When a robot arm loses power, a spring lifts a pin beside the motor shaft. This part turns with the shaft until the pin catches it.

- Shaft: 22 mm in diameter.
- Two friction linings, 23 × 40 mm, clamp the part from both sides with 220 N. They are keyed to the shaft; friction is 0.3 to 0.45.
- The brake must hold 2.07 N m at the shaft. It must give way below 3.7 N m, or the gear is damaged.
- Pin: 7 mm in diameter, parallel to the shaft, its centre at radius 28. It rises 2 mm, from 0.5 below the part's underside.
- The raised pin must catch the part within a quarter turn. The shaft may be turning at about 3,700 rpm.
- 3,000 a year.

To protect the gear, the part must slip, so its bore is round, 22.2 mm, with nothing to key it. The linings drive it: 220 N × 2 faces × 15.75 mm at a friction of 0.3 to 0.45 gives 2.08 to 3.1 N m. That is inside both limits, though the lower one has almost no margin.

Six points catch the pin within 60°. They reach radius 26.5, which overlaps the pin by 2 mm. The part is 1.5 thick, the height by which the raised pin stands above its underside, so a point meets the pin over nearly its full thickness.

At 3.1 N m, a point takes 3,100 / 25.5 = 122 N, 5 mm outside the disc. It is 4 wide, so the bending stress is 122 × 5 / 4 = 152 MPa. Impact adds to that, so I use hardened spring steel and round the roots with 2 mm. A flat outline is laser cut from hard strip, with no hardening afterwards to warp it.

The model, in CadQuery:

```python
"""Large brake star."""

from math import hypot
import cadquery as cq

stub = 11
pin_r = 28
clutch_r = 20
BRAKE_ANGLE = 135
STAR = 1.5
PIN_D = 7
STAR_POINTS = 6
STAR_OVERLAP = 2

tip, root = pin_r - PIN_D / 2 + STAR_OVERLAP, clutch_r + 0.5

# each bar makes two opposite points
bar = cq.Workplane("XY").box(2 * tip, 4, STAR, centered=(True, True, False)).edges("|Z").fillet(0.8)
piece = cq.Workplane("XY").circle(root).extrude(STAR)
for i in range(STAR_POINTS // 2):
    piece = piece.union(bar.rotate((0, 0, 0), (0, 0, 1), i * 360 / STAR_POINTS))

piece = (
    piece.edges("|Z")
    .filter(lambda e: abs(hypot(e.Center().x, e.Center().y) - root) < 0.01)
    .fillet(2)
)
piece = piece.cut(cq.Workplane("XY").circle(stub + 0.1).extrude(STAR))

result = piece.rotate((0, 0, 0), (0, 0, 1), BRAKE_ANGLE + 180 / STAR_POINTS)
```
